- Top of a drone motor's rotor: it joins magnet ring, shaft and propeller.
- Datum: the motor's mounting face, z up.
- Shaft: 4 mm, up to z 36.7, pressed in and locked; it has two opposite flats at z 34.2 for M3 set screws. A shim on the upper bearing ends at z 32 and carries the rotor.
- Magnet ring: 46 outside, 44 bore, top at z 31.3, bonded on. Magnets line its bore up to z 29.8.
- Still windings inside reach z 31.3 and radius 18.5.
- Propeller: hub 18 across, underside at z 39. A nut fixed in it has an M6 x 1 thread from z 40 to 52, cut to whichever hand is needed.
- It turns clockwise seen from above, at up to 7,200 rpm, with 17 N and 0.35 N m. The propeller must not work loose, and comes off by hand.
- Salt water. 6,000 a year.

All the faces that matter are round and must run true to one axis, so I turn the bell from 6061-T6 bar, with the stud in one piece with it. Anodising guards it from salt water.

Drag holds a clockwise propeller back, which turns it anticlockwise on its stud. A left-hand M6 thread tightens under that. The stud rises 11 mm from a 15 mm boss on which the hub sits. A relief 4.6 mm across at its foot lets the nut run down fully.

The shaft's bore is 3.98 mm, a light press. Two M3 holes at z 34.2 lock it. They stand opposite each other for balance, and beyond 7 mm from the axis they open to 3.1 mm so that the screws pass freely.

Underneath, a 43.96 mm spigot centres the magnet ring and leaves a thin film for adhesive. The hollow is 41.6 mm across with its ceiling at z 32, which bears on the shim and clears the windings by 0.7 mm.

CAD program (build123d, mm):

```python
"""Left hand bell."""

import math
from build123d import *

SHAFT_D = 4
BELL_D = 46
BELL_SEAM = 31.3
BELL_TOP = 36.5
HUB_BOSS_D = 15
HUB_Z = 39
RING_BORE, BELL_SPIGOT_Z, BELL_CEILING, BELL_RECESS = 44, 30, 32, 41.6
BELL_SHAFT_BORE = SHAFT_D - 0.02
BELL_SPIGOT_D = RING_BORE - 0.04
SET_SCREW_Z, SET_SCREW_WAY, SET_SCREW_THREAD_END = 34.2, 3.1, 7
SET_SCREW_ANGLES = (0, 180)  # holes, screws and flats stand opposite each other and keep the rotor in balance
SHAFT_TOP = 36.7
STUD_D, STUD_RELIEF, STUD_TOP = 6, 4.6, 50  # M6, left hand under a clockwise propeller
UP = (Align.CENTER, Align.CENTER, Align.MIN)


def polar(radius, angle):
    return Vector(radius * math.cos(math.radians(angle)), radius * math.sin(math.radians(angle)))


def turned(*profile):
    """A solid of revolution about z, from (radius, z) corners."""
    return Solid.revolve(Face(Wire.make_polygon([(r, 0, z) for r, z in profile])), 360, Axis.Z)


rim_r, spigot, stud = BELL_D / 2, BELL_SPIGOT_D / 2, STUD_D / 2
with BuildPart() as bell:
    add(turned((0, SHAFT_TOP + 1.5), (1.9, SHAFT_TOP + 0.8), (1.9, SHAFT_TOP + 0.2), (BELL_SHAFT_BORE / 2, SHAFT_TOP + 0.2), (BELL_SHAFT_BORE / 2, BELL_CEILING), (BELL_RECESS / 2, BELL_CEILING), (BELL_RECESS / 2, BELL_SPIGOT_Z), (spigot - 0.3, BELL_SPIGOT_Z), (spigot, BELL_SPIGOT_Z + 0.3),
               (spigot, BELL_SEAM), (rim_r - 0.3, BELL_SEAM), (rim_r, BELL_SEAM + 0.3), (rim_r, BELL_TOP - 0.7), (rim_r - 1.2, BELL_TOP), (HUB_BOSS_D / 2, BELL_TOP), (HUB_BOSS_D / 2, HUB_Z),
               (STUD_RELIEF / 2, HUB_Z), (STUD_RELIEF / 2, HUB_Z + 2), (stud, HUB_Z + 2), (stud, STUD_TOP - 0.7), (stud - 0.7, STUD_TOP), (0, STUD_TOP)))
    for angle in SET_SCREW_ANGLES:
        with Locations(Plane(origin=(0, 0, SET_SCREW_Z), z_dir=polar(1, angle))):
            Cylinder(1.5, rim_r + 1, align=UP, mode=Mode.SUBTRACT)
            with Locations((0, 0, SET_SCREW_THREAD_END)):
                Cylinder(SET_SCREW_WAY / 2, rim_r, align=UP, mode=Mode.SUBTRACT)

result = bell.part
```
